A serving robot has two tail lights, each a small circuit board behind a lens. The board hangs under a deck plate and needs a holder; 8,000 a year.

- Deck plate: 6.35 mm thick, with two 4.5 mm holes 28 mm apart. M4 screws come from above. Once the plate is on the robot, nobody can reach its underside.
- Board: 60 x 18 mm, upright with its long side level. Its middle is 15 mm below the plate's underside. Two 3.2 mm holes lie on its long centre line, 50 mm apart.
- The holder's board side is 12 mm outward of the line through the deck plate's holes and parallel to it.
- The board is held by M3 screws and must stand about 4 mm off any metal, for its solder joints.
- The load is only the board's own few grams, with the shaking of travel.

Nothing here is heavy, so access decides the design. The M4 screws come from above and their far side can't be reached, so the threads must belong to the bracket. Two clinch nuts are pressed into 5.4 mm holes in its foot, 28 mm apart.

The bracket is one strip of 1.9 mm S235, 64 mm wide, laser-cut, bent once and zinc-plated. The foot lies against the plate and runs 19 mm back from the face, which leaves 7 mm of sheet behind the centres of the nuts. The face hangs down 24 mm and ends level with the board's lower edge.

Two 4.2 mm holes, 50 mm apart and 15 mm below the plate, take pressed-in M3 standoffs. Standoffs 6 mm long, pressed through the sheet, hold the board 4.1 mm clear of it. The board can then be screwed on at the bench, before the bracket goes under the plate.

The model, in FreeCAD:

```python
"""Light bracket. The origin is on the face's board side, midway between the standoffs' holes; y points up and z outward, to the board.

The deck plate's underside is at y = 15, and the line through its holes at z = -12.
PLATE_Z and TAIL_LIGHT_AT are places on the robot, whose z is the height above the floor.
"""

import FreeCAD as App
import Part
from FreeCAD import Vector

SHEET, BEND_R = 1.9, 2
CLINCH = {3: (4.2, 6.3, 1.5), 4: (5.4, 7.9, 2)}  # self-clinching nuts: hole, body, height
PLATE_Z = 216
LIGHT_BOARD = (60, 18)
LIGHT_PITCH = 50
STANDOFF_D = 4.2
TAIL_LIGHT_AT = (150, 86, 201)
TAIL_FOOT = (14, 12)


def bent(line, width, thickness=SHEET, bend_r=BEND_R):
    """A strip of sheet that lies to the left of a line of corners, bent at each."""
    points = [Vector(0, y, z) for y, z in line]
    lefts = [Vector(1, 0, 0).cross((b - a).normalize()) for a, b in zip(points, points[1:])]
    others = [p + (a + b) * (thickness / (1 + a.dot(b))) for p, a, b in zip(points, lefts[:1] + lefts, lefts + lefts[-1:])]
    outline = points + others[::-1]
    section = Part.Face(Part.makePolygon(outline + outline[:1]))
    strip = section.translated(Vector(-width / 2, 0, 0)).extrude(Vector(width, 0, 0))
    for p, q, a, b in zip(points[1:], others[1:], lefts, lefts[1:]):
        inner, outer = (q, p) if a.cross(b).x > 0 else (p, q)
        for corner, radius in ((inner, bend_r), (outer, bend_r + thickness)):
            edges = [e for e in strip.Edges if (e.CenterOfMass - corner).Length < 1e-4]
            strip = strip.makeFillet(radius, edges)
    return strip


def through(way, d, spots, thickness=SHEET):
    """Holes through a sheet that lies on either side of a plane."""
    return [Part.makeCylinder(d / 2, 2 * thickness + 0.2, spot - way * (thickness + 0.1), way) for spot in spots]


def pair(at, pitch):
    return [at - Vector(pitch / 2, 0, 0), at + Vector(pitch / 2, 0, 0)]


rise = PLATE_Z - TAIL_LIGHT_AT[2]
bracket = bent([(rise, -TAIL_FOOT[1] - 7), (rise, 0), (-LIGHT_BOARD[1] / 2, 0)], LIGHT_BOARD[0] + 4)
bracket = bracket.cut(through(Vector(0, 0, 1), STANDOFF_D, pair(Vector(0, 0, 0), LIGHT_PITCH)))
bracket = bracket.cut(through(Vector(0, 1, 0), CLINCH[4][0], pair(Vector(0, rise, -TAIL_FOOT[1]), 2 * TAIL_FOOT[0])))

result = bracket
Part.show(result)
```
